An air flap in a lifter's valve box is held shut by a compression spring, 16 mm outside, 12 mm inside, 63 mm long when free and with a rate of 6.6 N/mm; this part supports the spring's lower end and sets its force, normally 92 N, anywhere from 65 to 105 N. The box's floor is 14 mm thick with an M10 thread through it, the spring's upper seat lies 56 mm above the floor's inner face and drops 8.5 mm when the flap opens, and the fitter reaches the part only from below, with the lid on. Twenty a year; inside is dusty air under slight vacuum.

To set the force from outside, the spring's seat must be the head of a screw. It is turned from free-cutting brass, which runs smoothly in the box's aluminium thread and doesn't rust.

A collar of 18 mm, 2 mm thick, carries the spring. Set 5 mm above the floor, it leaves the spring 49 mm long: 14 mm x 6.6 N/mm = 92 N. Screwed down to the floor it gives about 59 N, and 4 mm above the normal setting about 119 N. One turn changes the force by 10 N.

A pin of 11.5 mm, 16 mm long, stands inside the coils so that the spring can't bow sideways. It ends well below the opened flap, and its chamfer helps the spring on.

The M10 shank is 28 mm long. At the normal setting 9 mm stick out below the box, enough for a thin lock nut, and the end has a screwdriver slot. A 7.8 mm relief under the collar gives the thread a clean end. The thread by itself would let air leak into the box's vacuum, so it goes in with a thread sealant that stays soft and still lets the screw turn. The sealant is spread over the whole thread before the screw goes in from above, so that fresh thread is coated too when the force is reset. It doesn't lock the screw; the nut does.

The model, in build123d:

```python
"""Spring adjuster, upright as fitted. z = 0 is the collar's underside, 5 mm above the floor's inner face at the normal setting."""

from build123d import *

ADJUSTER_D = 10  # M10, fitted with a thread sealant that stays soft
ADJUSTER_L = 28
COLLAR_D = 18
COLLAR_T = 2
GUIDE_D = 11.5
GUIDE_L = 16
ADJUSTER_SLOT, ADJUSTER_RELIEF = (1.6, 2.5), 7.8
UP = (Align.CENTER, Align.CENTER, Align.MIN)


def half_section(points):
    """A face from (diameter, height) corners; a third number chamfers that corner."""
    corners, out = [Vector(p[0] / 2, p[1]) for p in points], []
    for k, (corner, point) in enumerate(zip(corners, points)):
        near = (corners[k - 1], corners[(k + 1) % len(corners)])
        out += [corner + (n - corner).normalized() * point[2] for n in near] if len(point) > 2 else [corner]
    face = Face(Wire.make_polygon(out))
    return face if face.normal_at().Z > 0 else -face


class Profile(BaseSketchObject):
    """The half section of a turned piece."""

    def __init__(self, *points):
        super().__init__(half_section(points))


with BuildPart() as adjuster:
    with BuildSketch(Plane.XZ):
        Profile((0, -ADJUSTER_L), (ADJUSTER_D, -ADJUSTER_L, 1), (ADJUSTER_D, -3), (ADJUSTER_RELIEF, -3), (ADJUSTER_RELIEF, 0), (COLLAR_D, 0), (COLLAR_D, COLLAR_T),
                (GUIDE_D, COLLAR_T), (GUIDE_D, COLLAR_T + GUIDE_L, 1.5), (0, COLLAR_T + GUIDE_L))
    revolve(axis=Axis.Z)
    with Locations((0, 0, -ADJUSTER_L)):
        Box(2 * ADJUSTER_D, *ADJUSTER_SLOT, align=UP, mode=Mode.SUBTRACT)

result = adjuster.part
```
